A field robot's frame has rails that run fore and aft, with cross tubes between them. A wheel bracket at the rail's end pushes the rail sideways. This brace holds the rail against it.

- It joins the flat inner face of a rail to the flat face of a cross tube at right angles to it. Both are 40 mm square tubes of aluminium 6061, in one plane.
- Datum: the corner where the two faces meet. The brace's centre line meets the rail 305 mm from it, and the cross tube 214 mm from it, where an upright tie spreads the load.
- Load: 17 kN along the brace, push or pull, when a wheel hits a rut.
- Nothing may stand above the tubes, as a sheet lies on them.
- Outdoors, in rain and mud.
- 40 a year.

The load runs along the brace, so a plain straight tube is enough. I take the same 40 mm square section as its neighbours, which keeps it flush under the sheet and gives full-width weld seams. With a 3 mm wall it has 444 mm² of metal: 17 kN gives 38 MPa, against about 110 MPa beside a weld in 6061-T6. That is for a single hit. Push and pull in turn swing the seams by 77 MPa, and such seams in aluminium last two million swings only at about 25 MPa, so here some tens of thousands. They are looked over for cracks every season, with the sheet lifted off as it hides the top ones, and a cracked one is mended before the robot runs again.

The two meeting points set a centre line of 372 mm at 35 degrees to the rail. Both ends are sawn to lie flat on their faces: 55 degrees from square at the rail, 35 at the cross tube. No other machining is needed for a fit. A bead on top would stand above the tubes, so the top seams are welded through the 3 mm wall and ground flush where the sheet lies.

Welding closes both ends, so a 3.8 mm hole halfway along one wall lets the hot air out. That wall stands upright, and rain that got in would stay 15 mm deep, so I have the hole closed with sealant once the frame has cooled.

The part in FreeCAD (millimetres):

```python
"""Rear knee: the brace, along Z from where its centre line meets the rail's face; the datum corner lies on its -X side."""

import math
import FreeCAD as App
import Part
from FreeCAD import Vector

PILOT = 3.8
RAIL = 40
RAIL_WALL = 3
CROSS_Y = (-210, 420)
KNEES = {"Rear knee": (-535, CROSS_Y[0] - RAIL / 2, 35), "Front knee": (545, CROSS_Y[1] + RAIL / 2, 55)}  # y on the rail, y of the cross tube's face, angle to the rail
X = Vector(1, 0, 0)


def rod(at, way, diameter, length):
    return Part.makeCylinder(diameter / 2, length, at, way)


def box_tube(width, height, wall, length, z=0):
    """Square-cornered aluminium box section along Z."""
    outer = Part.makeBox(width, height, length, Vector(-width / 2, -height / 2, z))
    inner = Part.makeBox(width - 2 * wall, height - 2 * wall, length, Vector(wall - width / 2, wall - height / 2, z))
    return outer.cut(inner)


def wall_holes(places, way, size, diameter=PILOT):
    """Holes through one wall of a tube, for tapping screws or as vents for welding."""
    return [rod(Vector(0, 0, z), way, diameter, size) for z in places]


def knee_line(name):
    """From the right rail's inner face to the cross tube."""
    start, end, angle = KNEES[name]
    return Vector(-abs(end - start) * math.tan(math.radians(angle)), end - start, 0)


name = "Rear knee"

length, angle = knee_line(name).Length, KNEES[name][2]

# its top seams are welded through the wall and ground flush where the sheet lies
tube = box_tube(RAIL, RAIL, RAIL_WALL, length + 2 * RAIL, -RAIL)

# side view between the two mitres, wider than the tube
rail_rise = RAIL * math.tan(math.radians(90 - angle))
cross_rise = RAIL * math.tan(math.radians(angle))
side = Part.makePolygon([
    Vector(-RAIL, -RAIL, rail_rise),
    Vector(RAIL, -RAIL, -rail_rise),
    Vector(RAIL, -RAIL, length + cross_rise),
    Vector(-RAIL, -RAIL, length - cross_rise),
    Vector(-RAIL, -RAIL, rail_rise),
])
tube = tube.common(Part.Face(side).extrude(Vector(0, 2 * RAIL, 0)))

tube = tube.cut(wall_holes([length / 2], -X, RAIL))  # closed with sealant after welding

result = tube
Part.show(result)
```
